This is the piece by which a gripper attaches to a robot's tool flange. It also closes the gripper drive and holds its board. Datum: joint with the drive's barrel, measured backwards.

- Barrel: 44 mm square, corner radius 10, bore 39.5; four M2.5 screws on a 33 mm square, entering 7 mm.
- Board: 1.2 mm thick, front at 1 mm, 30 mm across y, M2 screws at y = ±12; parts 5.2 mm tall behind. Sockets 14 mm wide at +x and 12 mm at -x, plugged from outside.
- Flange: 31.96 mm spigot from 10 to 20 mm; a 4 mm dowel at x = 12 stands 2 mm out of its face. Two 90-degree dimples, 6 mm wide, at ±y, 14.5 mm back.
- Fixed housing: from 20.5 mm. Its 2.5 mm stop pin, at radius 18.7, reaches 18 mm; at mid-travel it is on -x, with ±120 degrees of travel.

Roll torque peaks at 10 N m. The gripper must come off without dismantling. 100 a year.

Gripper changes should need only a hex key, so the flange sits in a 32 mm socket, 10 mm deep, held by two cone-point M5 screws from the sides. Their threads are 14.1 mm back, 0.4 mm nearer the gripper than the dimples. Tightening them pulls the socket's floor on to the flange's face.

The dowel's hole allows only one position. If it alone took 10 N m, it would carry 10 / 0.012 = 833 N, or 833 / (4 x 1.6) = 130 MPa on the hole's wall, less the pin's chamfer, which 6061-T6 bears.

The stop groove lies in the rear rim, outside the socket. It is 2.4 mm deep and runs 2 degrees past each end of travel, with 1 mm left between it and the screw threads.

In front, two posts carry the board, with 5.6 mm of room behind it and a window for each socket. Floor thickness to the flange is 2.2 mm. The part is milled from both ends, and the side threads are cut in a jig.

The model, in FreeCAD:

```python
"""Gripper cover. The joint with the barrel lies at z = -29, and backwards is -z."""

import math
import FreeCAD as App
import Part
from FreeCAD import Vector

RANGES = {"tool roll": (-120, 120)}
SLIP = 0.02
LEAD_IN, MILL_CORNER = 0.3, 3.25
OVERTRAVEL = 2
SOCKET_W = 14
MOTOR_SOCKET_W = 12
COVER_T = 10
BOARD_T = 1.2
POST_W = 6

side, corner, tie_pitch, tie = 44, 10, 33, 2.5
bore = 39.5
rotor_z = -26
stop_d, stop_r, groove = 2.5, 18.7, 2.4
room_w, room_h, post_x = 31, 7.8, 0

cover_z = rotor_z - 3
board_z, back_z = cover_z - 1 - BOARD_T, cover_z - COVER_T
ties = [(x * tie_pitch / 2, y * tie_pitch / 2) for x, y in ((1, 1), (-1, 1), (-1, -1), (1, -1))]
posts = [(s * post_x, s * (room_w / 2 - 3.5)) for s in (1, -1)]

FLANGE_D = 32
FLANGE_T = 10
FLANGE_PIN = (4, 8)
FLANGE_PIN_AT = (12, 0)
DIMPLE_Z = 5.5
CONE_SCREW = (5, 8)
CONE_DRAW = 0.4


def polar(r, angle, z=0):
    return Vector(r * math.cos(math.radians(angle)), r * math.sin(math.radians(angle)), z)


def boss(d, z0, z1, at=(0, 0)):
    return Part.makeCylinder(d / 2, z1 - z0, Vector(at[0], at[1], z0))


def taper(d0, z0, d1, z1):
    return Part.makeCone(d0 / 2, d1 / 2, z1 - z0, Vector(0, 0, z0))


def round_corners(solid, r, test):
    """Fillet the upright edges whose x and y pass the test."""
    edges = [e for e in solid.Edges
             if e.BoundBox.XLength < 0.01 and e.BoundBox.YLength < 0.01
             and test(e.CenterOfMass.x, e.CenterOfMass.y)]
    return solid.makeFillet(r, edges)


def seat(d, mouth, floor):
    """A bore with a lead-in at its mouth."""
    return [boss(d, mouth, floor), taper(d + 2 * LEAD_IN, mouth, d, mouth + LEAD_IN)]


def spigot(d, root, end):
    """A boss with a lead-in at its end."""
    edge = end - LEAD_IN
    return [boss(d, root, edge), taper(d, edge, d - 2 * LEAD_IN, end)]


def stop_groove(middle, travel, z):
    """The arc in which a module's stop pin runs."""
    a0 = middle - travel / 2 - OVERTRAVEL
    a1 = middle + travel / 2 + OVERTRAVEL
    r = (stop_d + 0.6) / 2
    inner, outer = stop_r - r, stop_r + r
    wire = Part.Wire([
        Part.Arc(polar(outer, a0, z), polar(outer, middle, z), polar(outer, a1, z)).toShape(),
        Part.Arc(polar(outer, a1, z), polar(stop_r, a1, z) + polar(r, a1 + 90), polar(inner, a1, z)).toShape(),
        Part.Arc(polar(inner, a1, z), polar(inner, middle, z), polar(inner, a0, z)).toShape(),
        Part.Arc(polar(inner, a0, z), polar(stop_r, a0, z) + polar(r, a0 - 90), polar(outer, a0, z)).toShape(),
    ])
    return Part.Face(wire).extrude(Vector(0, 0, groove))


def travel_of(axis):
    return RANGES[axis][1] - RANGES[axis][0]


def board_outline(z0, z1, more=0.5):
    """The room for a driver board with the tongues that carry its two sockets."""
    r, half = bore / 2 - 1.7 + more, room_w / 2 - 0.5 + more
    h = z1 - z0
    s = boss(2 * r, z0, z1).common(Part.makeBox(side, 2 * half, h, Vector(-side / 2, -half, z0)))
    s = round_corners(s.removeSplitter(), MILL_CORNER, lambda x, y: abs(y) > half - 0.01)
    for x0, width in ((0, SOCKET_W), (-side, MOTOR_SOCKET_W)):
        w = width / 2 + more
        s = s.fuse(Part.makeBox(side, 2 * w, h, Vector(x0, -w, z0))).removeSplitter()
        s = round_corners(s, 1, lambda x, y: abs(abs(y) - w) < 0.01 and abs(x) < r)
    return s


def board_room(z0, z1):
    """The room below the driver board, around its posts."""
    room = board_outline(z0, z1)
    for x, y in posts:
        y0 = y if y > 0 else y - 8
        room = room.cut(boss(POST_W, z0, z1, (x, y)))
        room = room.cut(Part.makeBox(POST_W, 8, z1 - z0, Vector(x - POST_W / 2, y0, z0)))
    return round_corners(room.removeSplitter(), MILL_CORNER, lambda x, y: any(
        abs(math.hypot(x - px, y - py) - math.hypot(POST_W / 2, 3.5)) < 0.01 for px, py in posts))


def cover_body(extra=0):
    """The rear cover of a module, with the room and the posts of the driver board."""
    z0 = back_z - extra
    body = Part.makeBox(side, side, cover_z - z0, Vector(-side / 2, -side / 2, z0))
    body = round_corners(body, corner, lambda x, y: True)
    body = body.multiFuse(spigot(bore - 0.1, cover_z, cover_z + 1)).removeSplitter()
    tools = [board_outline(board_z, cover_z + 1), board_room(cover_z - room_h, board_z)]
    tools += [boss(2, board_z - 5.5, board_z, at) for at in posts]
    tools += [boss(tie, cover_z - 8.5, cover_z, at) for at in ties]
    for tool in tools:
        body = body.cut(tool)
    return body


rim = back_z - FLANGE_T
cover = cover_body(FLANGE_T)
tools = seat(FLANGE_D, rim, back_z)
tools.append(stop_groove(180, travel_of("tool roll"), rim))
tools.append(Part.makeCylinder(CONE_SCREW[0] / 2, 2 * side,
                               Vector(0, -side, rim + DIMPLE_Z + CONE_DRAW), Vector(0, 1, 0)))
tools.append(boss(FLANGE_PIN[0] + SLIP, back_z, board_z, FLANGE_PIN_AT))
for tool in tools:
    cover = cover.cut(tool)

result = cover.removeSplitter()
Part.show(result)
```
